Each of a robot's six joints is locked by a small sliding pin that catches the arms of a spinning steel star. We need 18,000 pins a year.

Heights are from the bearing plate's top, with the pin lowered:
- Guides, both 4.0 mm bores: one in the plate, from 0 down to −6.5, and one in a shelf from 5.3 to 8.8.
- The star's arms lie from 2.8 to 4.8 and end 2.5 mm short of the pin's axis. They must pass the lowered pin and strike it after a 3 mm rise.
- A spring of 5 mm outside diameter stands on the shelf and needs a stop at 12.8 for a 3.2 mm retaining clip, 0.6 thick. It lifts with only 0.2 N at the top.
- A solenoid's rod pushes down on the pin's end at 14.3.

The blow is up to 175 N sideways, in any position of the joint.

The stem must pass the arms and something wider must catch them, so the pin has a collar: 9 mm across, 2.3 mm high, standing on the plate when lowered. That leaves 0.5 mm under the arms. After 3 mm it meets the shelf, which ends the stroke, and overlaps the arms by 1.8 mm in height.

The stems are 3.94 mm, 0.06 mm under their guides, and run from −6 to 14.3. Guided on both sides of the star, the pin isn't bent like a cantilever: 175 N shears the stem at 14 MPa. Strength is ample; dents and wear decide. So it is turned from 42CrMo4, hardened to 50 HRC, and both stems are ground.

The pin and the solenoid's plunger weigh about 3 g each, 0.06 N together, so the weak spring lifts them in any position of the joint. A groove 3.2 mm across and 0.65 mm wide takes the clip.

CAD program (FreeCAD, mm):

```python
"""Brake pin."""

import math

import FreeCAD as App
import Part
from FreeCAD import Vector

PIN_D, PIN_PLAY, PIN_ENDS, COLLAR_D, COLLAR_H, STROKE = 4, 0.03, (-6, 14.3), 9, 2.3, 3  # brake pin, from the bearing plate's top
GUIDE_Z = COLLAR_H + STROKE
GUIDE_T = 3.5
SPRING_FITTED = 4  # 0.2 N braking, 0.55 N released
PIN_GROOVE, PIN_NECK = GUIDE_Z + GUIDE_T + SPRING_FITTED, (3.2, 0.65)  # for a DIN 6799 clip


def corners(profile):
    """The points (r, z) of a half section; a third number on a corner is its chamfer."""
    points = []
    for k, (r, z, *size) in enumerate(profile):
        for other in (profile[k - 1], profile[(k + 1) % len(profile)]) if size else ():
            step = size[0] / math.dist(other[:2], (r, z))
            points.append((r + (other[0] - r) * step, z + (other[1] - z) * step))
        if not size:
            points.append((r, z))
    return points


def brake_pin_profile(stock=0):
    """Guided on both sides of the star. Its spring lifts the collar between the star's arms."""
    r, (foot, top), lead = PIN_D / 2 - PIN_PLAY + stock, PIN_ENDS, 0.3 + stock
    neck, above = PIN_NECK[0] / 2, PIN_GROOVE + PIN_NECK[1]
    return [(0, foot), (r, foot, lead), (r, 0), (COLLAR_D / 2, 0), (COLLAR_D / 2, COLLAR_H, 0.2), (r, COLLAR_H),
            (r, PIN_GROOVE), (neck, PIN_GROOVE), (neck, above), (r, above), (r, top, lead), (0, top)]


profile = brake_pin_profile()

points = [Vector(r, 0, z) for r, z in corners(profile)]
face = Part.Face(Part.makePolygon(points + points[:1]))

result = face.revolve(Vector(0, 0, 0), Vector(0, 0, 1), 360)
Part.show(result)
```
